Datum: centre plane x 0, drive axle y 0, ground z 0, nose toward −y; mm.
- Lower hull of a 7.8 kg robot mower; keeps electronics dry and carries everything.
- Lid: 4 mm sealing cord at z 126, on a loop 228 wide from y −382 to 153.
- Drive units: axle z 100, seats at x ±120, 33.8 spigot, three screws on radius 24.
- Cutter: 62 cup passes through at y −187; 8 mm rods end at x ±40, z 92; its guard rises to z 89 below.
- Height unit: holds the rods; its tower stands inside on a gasket and closes the cutter's opening; four screws from below, (±60, −210), (±60, −148).
- Caster cartridge: 28 diameter, y −356, slides down 10 from z 116; springs at x ±23, drop screws at x ±37.
- Battery 100 × 72 × 28 from below, y 65; its cover seals on a gasket, with six screws: (0, 20), (0, 110), (±63, 38), (±63, 92).
- Boards: 196 × 72 at y −84, z 101; 168 × 26 at y −321, z 126; strip sensor 36 × 14 at (−20, −266), z 100.
- Bumper guides (±76, −335), pads over its tails (±155, −236), z 101; scrapers (±124, 129), (±115.5, 141.5); tail panel (±50, 153.8).
- 77 N knock at any wheel; hose jets.
- 40,000 a year.

The hull has to be stiff, watertight and full of mounting points, so it is one injection moulding in PP-GF30, which takes up hardly any water. Walls are 3 mm.

The underside has three levels. It lies at z 64 at the rear, for battery and motors. Over the cutter it lies at z 90, 1 mm above the guard's highest point. The heads of the height unit's four screws are 3.2 mm high, though, and with seats flush with the floor's underside they would clear the guard's plate, at z 86.5, by only 0.3 mm, which the tolerances can use up. Their seats, 9 mm wide, are therefore sunk 0.7 mm into the floor; that gives 1 mm there too, and leaves 2.3 mm of floor for the heads to clamp. It also takes the screws' tips up to z 103.7, where their holes in the height unit end at z 104, and a 13 mm screw may be 0.8 mm too long. The height unit's designer is asked to make these holes 0.7 mm deeper, to z 104.7. At the nose it lies at z 116, where the caster cartridge seats.

Everything draws vertically except the two drive seats, which take a slide each. A groove round the rim holds the cord, and the lid's screw ears stand outside it, so those holes can't leak inward.

One rod socket is round, 8.1 mm. The other is a slot of 9.2 × 8.1 mm, so the spacing of the rods need not be exact. The battery pocket opens downward and has a closed roof, with a single hole for the plug's lead. Ribs stiffen the floors and cradle the motors.

CAD program (FreeCAD, mm):

```python
"""Tub."""

import math
import FreeCAD as App
import Part
from FreeCAD import Vector

WALL, SKIN, RIB = 3, 2.5, 1.8  # chassis wall, cover wall, rib
DRAFT = 1.5
SIDES = (1, -1)
WHEEL_R = 100
CASTER_Y = -356
CASTER_DROP = 10
DECK_Y = -187
SHELF_Z = 101
SEAL = [(84, -382, 20), (114, -345, 30), (114, 153, 44)]
GROOVE_Z = 126
LIP_Z = 131.5
FLOOR_Z, MID_Z, NOSE_Z, MID_Y, NOSE_Y = 64, 90, 116, -42, -298  # undersides of the tub's three floors, and the steps between
REAR_Z = 107
SCRAPER_Z = (66, 108)
BIG, SMALL = (3.9, 13, 3.1, 4.4, 8.5), (2.9, 9.5, 2.3, 3.3, 6.4)
LID_SCREWS = [(30, -391.5), (123.5, -305), (123.5, -178), (123.5, -45), (123.5, 98)]
SCRAPER_SCREWS, BRACKET_ROOTS = [(124, 129), (115.5, 141.5)], [(110.1, 112.5), (95.9, 139.9)]
REAR_SCREWS = [(50, 153.8)]
LEDGE_Z = GROOVE_Z - WALL
MOTOR_D = 32
MOUNT_X = 120
MOUNT_R = 24
MOUNT_BORE = 34
BATTERY = (100, 72, 28)
BATTERY_Y = 65
PLUG_Y = 41
BATTERY_SCREWS = [(0, -45), (63, -27), (63, 27), (0, 45)]  # from the battery's middle
MAIN_AT = (0, -84, 101)
MAIN_HOLES = [(83, -31), (83, 31)]
SENSOR_AT = (0, -321, 125.8)
SENSOR_HOLES = [(58, 0)]
STRIP_AT, STRIP_HOLES = (-20, -266, 100), [(14, 0)]
CUP_R = 30
ROD_X = 40
ROD_D = 8
ROD_Z = 92
ROD_SLOT = 1.2
ROD_EYE = 13.8
TOWER_SCREWS = [(60, -210), (60, -148)]
TOWER_SEAT = (9, 0.7)  # sunk seat of each of their heads: diameter and depth
CARTRIDGE_D = 28
CARTRIDGE_Z = (109.5, 138)
CARTRIDGE_POST = 37
LIFT_SPRING_X, LIFT_SPRING = 23, 13.5
GUIDE_X = 76
GUIDE_Y = -335
ABUTMENT_Y = -350
OUTRIGGER = (155, -236)


def tan(degrees):
    return math.tan(math.radians(degrees))


def polar(r, degrees):
    return r * math.cos(math.radians(degrees)), r * math.sin(math.radians(degrees))


def mirrored(half):
    """The whole of a plan that is given by its +x half."""
    return [*half, *((-c[0], *c[1:]) for c in reversed(half) if c[0])]


def pairs(places):
    return [(s * x, y) for x, y in places for s in SIDES]


def inset_points(points, by):
    """A counter-clockwise polygon with each side moved inward."""
    ways = [(Vector(*b[:2]) - Vector(*a[:2])).normalize() for a, b in zip(points, [*points[1:], points[0]])]
    normals = [Vector(-w.y, w.x, 0) for w in ways]
    return [Vector(*p[:2]) + (m + n) * (by / (1 + m.dot(n))) for p, m, n in zip(points, [normals[-1], *normals], normals)]


def outline(corners, inset=0.0):
    """A closed wire through corners (u, v, radius), moved inward by inset."""
    if sum(a[0] * b[1] - a[1] * b[0] for a, b in zip(corners, [*corners[1:], corners[0]])) < 0:
        corners = corners[::-1]
    points, edges, ends = inset_points(corners, inset), [], []
    for k, p in enumerate(points):
        a, b = (points[k - 1] - p).normalize(), (points[(k + 1) % len(points)] - p).normalize()
        r = corners[k][2] if len(corners[k]) > 2 else 0
        if r:
            r = max(r - inset * math.copysign(1, b.cross(a).z), 0.4)
            half = a.getAngle(b) / 2
            run = r / math.tan(half)
            ends.append((p + a * run, p + (a + b).normalize() * (r / math.sin(half) - r), p + b * run))
        else:
            ends.append((p,))
    for here, there in zip(ends, [*ends[1:], ends[0]]):
        if len(here) > 1:
            edges.append(Part.Arc(*here).toShape())
        edges.append(Part.LineSegment(here[-1], there[0]).toShape())
    return Part.Wire(edges)


def stack(corners, *levels):
    """A drafted body: the plan at each of the levels (z, inset)."""
    return Part.makeLoft([outline(corners, inset).translated(Vector(0, 0, z)) for z, inset in levels], True, True)


def drafted(corners, root, tip, inset=0.0, draft=DRAFT):
    """The plan at height root, narrowing toward height tip."""
    return stack(corners, (root, inset), (tip, inset + abs(tip - root) * tan(draft)))


def oblong(x, y, w, l, r=0.0):
    return [(x - w / 2, y - l / 2, r), (x + w / 2, y - l / 2, r), (x + w / 2, y + l / 2, r), (x - w / 2, y + l / 2, r)]


def post(x, y, root, tip, d, draft=0.75):
    """A round boss or core pin of diameter d at height root, narrowing toward height tip."""
    base, way, height = Vector(x, y, root), Vector(0, 0, math.copysign(1, tip - root)), abs(tip - root)
    if draft:
        return Part.makeCone(d / 2, d / 2 - height * tan(draft), height, base, way)
    return Part.makeCylinder(d / 2, height, base, way)


def rib(a, b, root, tip, t=RIB, draft=0.6):
    """A straight rib from a to b."""
    way = Vector(*b) - Vector(*a)
    body = drafted(oblong(way.Length / 2, 0, way.Length, t), root, tip, draft=draft)
    return body.rotated(Vector(0, 0, 0), Vector(0, 0, 1), math.degrees(math.atan2(way.y, way.x))).translated(Vector(*a))


def across(corners, x0=-250, x1=250, inset=0.0):
    """A side view (y, z, radius) drawn across from x0 to x1."""
    face = Part.Face(outline(corners, inset))
    face.Placement = App.Placement(Vector(x0, 0, 0), App.Rotation(Vector(1, 1, 1), 120))  # x to y, y to z
    return face.extrude(Vector(x1 - x0, 0, 0))


def under(line, x0=-250, x1=250, inset=0.0):
    """All that lies below a line of the side view."""
    return across([*line, (line[-1][0], -20), (line[0][0], -20)], x0, x1, inset)


def both(shape):
    return [shape, Part.Compound([shape]).mirror(Vector(0, 0, 0), Vector(1, 0, 0))]


def slab(z0, z1):
    return Part.makeBox(600, 900, z1 - z0, Vector(-300, -600, z0))


def bosses(places, root, tip, screw=BIG):
    return [post(x, y, root, tip, screw[4] + 2 * abs(tip - root) * tan(0.75)) for x, y in places]


def pilots(places, mouth, end, screw=BIG):
    return [post(x, y, mouth, end, screw[2], 0.5) for x, y in places]


def lead_in(x, y, mouth, end, d):
    """A chamfer from the mouth of a hole of diameter d to the height end."""
    over = math.copysign(0.1, mouth - end)
    return post(x, y, mouth + over, end - over, d + 2 * abs(mouth - end) + 0.2, 45)


def holes(places, z0, z1, d):
    return [post(x, y, z0, z1, d, 0) for x, y in places]


def moved(places, by):
    return [(x + by[0], y + by[1]) for x, y in places]


def circle_of(r, count, start=0.0):
    return [polar(r, start + k * 360 / count) for k in range(count)]


def tub_body(d):
    body = drafted(mirrored(SEAL), 140 + d, FLOOR_Z + d, 2 + d - (17 + d) * tan(DRAFT))
    body = body.cut(under([(-400, NOSE_Z), (NOSE_Y - 2, NOSE_Z, 3), (NOSE_Y + 1, MID_Z, 6), (MID_Y - 1, MID_Z, 3), (MID_Y + 2, FLOOR_Z - 10)], inset=-d))
    body = body.cut(across([(105, 50), (180, 50), (180, 135)], inset=-d))
    return body.cut(drafted(oblong(0, BATTERY_Y, BATTERY[0] + 3, BATTERY[1] + 3, 4), 55, FLOOR_Z + BATTERY[2] + 1 + d, -d - 0.3))  # battery pocket


AXLE = App.Placement(Vector(0, 0, WHEEL_R), App.Rotation(Vector(0, 1, 0), 90))  # z runs outward along the left axle
MOUNT_SCREWS = circle_of(MOUNT_R, 3)


def on_axle(shape):
    return shape.transformed(AXLE.toMatrix())


def axle_bore():
    return on_axle(post(0, 0, MOUNT_X + 0.1, 106, MOUNT_BORE + 0.3, 0.6))


def deck_opening():
    return post(0, DECK_Y, MID_Z - 1, MID_Z + WALL + 5, 2 * CUP_R + 4.4, 1)


seal = mirrored(SEAL)
mid, nose = MID_Z + WALL, NOSE_Z + WALL
rods = pairs([(ROD_X, DECK_Y)])
main, sensor, strip = moved(pairs(MAIN_HOLES), MAIN_AT), moved(pairs(SENSOR_HOLES), SENSOR_AT), moved(pairs(STRIP_HOLES), STRIP_AT)
guides, drops, pockets = pairs([(GUIDE_X, GUIDE_Y)]), pairs([(CARTRIDGE_POST, CASTER_Y)]), pairs([(LIFT_SPRING_X, CASTER_Y)])
bracket, battery = [BRACKET_ROOTS[0], *SCRAPER_SCREWS, BRACKET_ROOTS[1]], moved(mirrored(BATTERY_SCREWS), (0, BATTERY_Y))
drop_z, guide_z, socket_z = NOSE_Z - WALL - CASTER_DROP, SHELF_Z - SKIN - 0.3, mid + 3.5

tub = tub_body(0).common(slab(0, GROOVE_Z - 1))
tub = tub.fuse(drafted(seal, LEDGE_Z, LIP_Z, -4.3)).removeSplitter()
# ears for the lid's screws, boxed brackets for the scrapers, and bosses for the rear panel
tub = tub.fuse([drafted(oblong(x - math.copysign(2.5, x) * (y > -380), y + 2.5 * (y < -380), 11 + 5 * (y > -380), 11 + 5 * (y < -380), 5), LEDGE_Z, GROOVE_Z)
                for x, y in pairs(LID_SCREWS)]).removeSplitter()
tub = tub.fuse(both(drafted([(x, y, 0.1) for x, y in bracket], LEDGE_Z, GROOVE_Z, -5.3))
               + [r for a, b in zip(bracket, bracket[1:]) for r in both(rib(a, b, LEDGE_Z + 1, SCRAPER_Z[1], 2.7))]).removeSplitter()
tub = tub.fuse(bosses(pairs(SCRAPER_SCREWS), LEDGE_Z + 1, SCRAPER_Z[1])
               + [post(x, y, LEDGE_Z, REAR_Z + SKIN, 7) for x, y in pairs(REAR_SCREWS)]).removeSplitter()
# outriggers over the bumper's tails
x, y = OUTRIGGER
tub = tub.fuse(both(drafted([(110, y - 14), (x + 3, y - 8, 3), (x + 3, y + 8, 3), (110, y + 14)], LEDGE_Z, GROOVE_Z))).removeSplitter()
tub = tub.fuse([r for a, b in (((110, y), (x, y)), ((x, y - 6), (x, y + 6))) for r in both(rib(a, b, LEDGE_Z + 1, SHELF_Z + 0.2, 2.6))]).removeSplitter()
# seats of the two drive units
tub = tub.fuse(both(on_axle(post(0, 0, 109.5, MOUNT_X, 41.3, 1).fuse(bosses(MOUNT_SCREWS, 109.5, MOUNT_X))))).removeSplitter()
tub = tub.cut(tub_body(WALL))
tub = tub.cut(drafted(seal, LIP_Z + 1, GROOVE_Z, -2.4).cut(drafted(seal, GROOVE_Z - 1, LIP_Z + 2, 2.2)))  # groove for the 4 mm cord
# caster tower, spring pockets, drop posts, and bumper guides with blades whose ramps lift the bumper's springs off the lips that hold them in the bumper
tub = tub.fuse([post(0, CASTER_Y, nose - 1, CARTRIDGE_Z[1] + 3.5, CARTRIDGE_D + 6),
                *(post(x, y, nose - 1, NOSE_Z + LIFT_SPRING + 2.2, 14.4) for x, y in pockets)]).removeSplitter()
tub = tub.fuse([post(x, y, NOSE_Z + 1, drop_z, 8.3, 0.6) for x, y in drops]
               + [post(x, y, NOSE_Z + 1, guide_z, 9.4, 0.6) for x, y in guides]).removeSplitter()
for x, y in guides:
    ramp = across([(ABUTMENT_Y - 1, SHELF_Z + 3.5), (ABUTMENT_Y + 2.4, SHELF_Z - 0.6), (ABUTMENT_Y - 1, SHELF_Z - 0.6)])
    tub = tub.fuse(rib((x, ABUTMENT_Y - 0.05), (x, y - 3), NOSE_Z + 1, SHELF_Z + 0.4, 2.8).cut(ramp)).removeSplitter()
# deck opening, rod sockets, and bosses for boards and battery cover
tub = tub.fuse([post(0, DECK_Y, mid - 1, socket_z, 2 * CUP_R + 9), *(post(x, y, mid - 1, socket_z, ROD_EYE + 0.6) for x, y in rods)]).removeSplitter()
tub = tub.fuse(bosses(main, mid - 1, MAIN_AT[2], SMALL) + bosses(sensor, nose - 1, SENSOR_AT[2], SMALL)
               + bosses(strip, mid - 1, STRIP_AT[2], SMALL)).removeSplitter()
tub = tub.fuse(bosses(battery, FLOOR_Z + 2, FLOOR_Z + 14)
               + [rib((0, BATTERY_Y + y), (0, BATTERY_Y + y * 0.85), FLOOR_Z + 2, FLOOR_Z + 13, 6) for x, y in BATTERY_SCREWS if not x]).removeSplitter()
tub = tub.fuse([rib((-70, y), (70, y), mid - 1, MAIN_AT[2]) for y in (MAIN_AT[1] - 22, MAIN_AT[1] + 22)]).removeSplitter()  # back the main board's sockets
tub = tub.fuse([rib((s * 72, y), (s * 109.5, y), mid - 1, mid + 12, 2.2) for y in (-250, -205, -160) for s in SIDES]
               + [rib((s * 72, -296), (s * 72, -132), mid - 1, mid + 7, 2.2) for s in SIDES]).removeSplitter()
# ribs of the rear floor, and cradles under the motors
tub = tub.fuse([rib((s * 76, -38), (s * 76, 102), FLOOR_Z + 2, FLOOR_Z + 13, 2.2) for s in SIDES]
               + [rib((s * 76, y), (s * 109, y), FLOOR_Z + 2, FLOOR_Z + 13, 2.2) for y in (45, 95) for s in SIDES]).removeSplitter()
tub = tub.fuse([rib((s * 40, -21), (s * 40, 21), FLOOR_Z + 2, WHEEL_R - 8, 2.4).cut(on_axle(post(0, 0, -60, 60, MOTOR_D + 0.6, 0)))
                for s in SIDES]).removeSplitter()
tub = tub.cut([post(0, CASTER_Y, NOSE_Z - 1, CARTRIDGE_Z[1] + 1, CARTRIDGE_D + 0.6, 0.5), deck_opening(), *both(axle_bore())])
# one rod locates the height unit, and the other's socket is a slot
tub = tub.cut([post(ROD_X, DECK_Y, ROD_Z - 0.4, socket_z + 1, ROD_D + 0.1, 0),
               drafted(oblong(-ROD_X, DECK_Y, ROD_D + ROD_SLOT, ROD_D + 0.1, ROD_D / 2), ROD_Z - 0.4, socket_z + 1, draft=-0.5),
               *(lead_in(x, y, socket_z, socket_z - 1, ROD_D + 0.1) for x, y in rods),
               *(post(x, y, NOSE_Z - 1, NOSE_Z + LIFT_SPRING, 9.6, 0.6) for x, y in pockets)])
tub = tub.cut(holes(pairs(LID_SCREWS), LEDGE_Z - 1, GROOVE_Z + 1, BIG[3]) + holes(pairs(TOWER_SCREWS), MID_Z - 1, mid + 1, BIG[3])
              + holes([(0, PLUG_Y)], 85, 100, 15))
tub = tub.cut([post(x, y, MID_Z - 1, MID_Z + TOWER_SEAT[1], TOWER_SEAT[0]) for x, y in pairs(TOWER_SCREWS)])  # keeps the heads clear of the raised guard
tub = tub.cut(pilots(main, MAIN_AT[2], MID_Z + 2, SMALL) + pilots(sensor, SENSOR_AT[2], NOSE_Z + 1.2, SMALL) + pilots(strip, STRIP_AT[2], MID_Z + 1.5, SMALL)
              + pilots(battery, FLOOR_Z, FLOOR_Z + 11.5) + pilots(drops, drop_z, NOSE_Z + 0.5) + pilots(guides, guide_z, NOSE_Z)
              + pilots(pairs(SCRAPER_SCREWS), SCRAPER_Z[1], LEDGE_Z) + pilots(pairs(REAR_SCREWS), REAR_Z + SKIN, REAR_Z + 12, SMALL)
              + [p for pilot in pilots(MOUNT_SCREWS, MOUNT_X, MOUNT_X - 10) for p in both(on_axle(pilot))])

result = tub.removeSplitter()
Part.show(result)
```
